Two 6204 bearings on one fan shaft must stay 60 mm apart, measured between the facing ends of their inner rings, which are 20 mm in bore and 28.6 mm outside. The shaft between them is 20.01 mm across for the first 2 mm at the front, 19.98 mm for the last 2 mm at the rear and thinner in the middle. The piece turns with the shaft at 1,250 rpm, carries 200 N of preload and up to 120 N of thrust and weight all its life and about 3 kN once, when the shaft is pressed through the front ring; the yearly need is 4,000.

With this piece between the inner rings, the pressing force passes from ring to ring and loads no ball. A plain sleeve does it, cut from S235 tube, bored, and faced at both ends.

The length is 60 mm. The ends must be square, since a skewed end would tilt the inner rings. The outside is 28 mm, just under the 28.6 mm of the rings, so it bears on nearly their whole face and stays clear of the seals. The bore is 20.2 mm. It slides over the shaft, and the two short seats keep it within 0.1 mm or so of centre, which matters for balance.

The section is π/4 × (28² - 20.2²) = 295 mm², so 3 kN gives only 10 MPa. Plain mild steel is ample.

CAD program (OpenSCAD, mm):

```openscad
// Spacer. It stands between the inner rings: pressing the shaft in loads no ball, and the wave spring's force passes through both bearings.

$fn = 96;

BEARING_W = 14;
FRONT_BEARING = -48;
REAR_BEARING = 26;
FRONT_BACK = FRONT_BEARING + BEARING_W;
SPACER_D = 28;
SPACER_BORE = 20.2;
SPACER_LENGTH = REAR_BEARING - FRONT_BACK;

eps = 0.01;

difference() {
    cylinder(d = SPACER_D, h = SPACER_LENGTH);
    translate([0, 0, -eps])
        cylinder(d = SPACER_BORE, h = SPACER_LENGTH + 2 * eps);
}
```
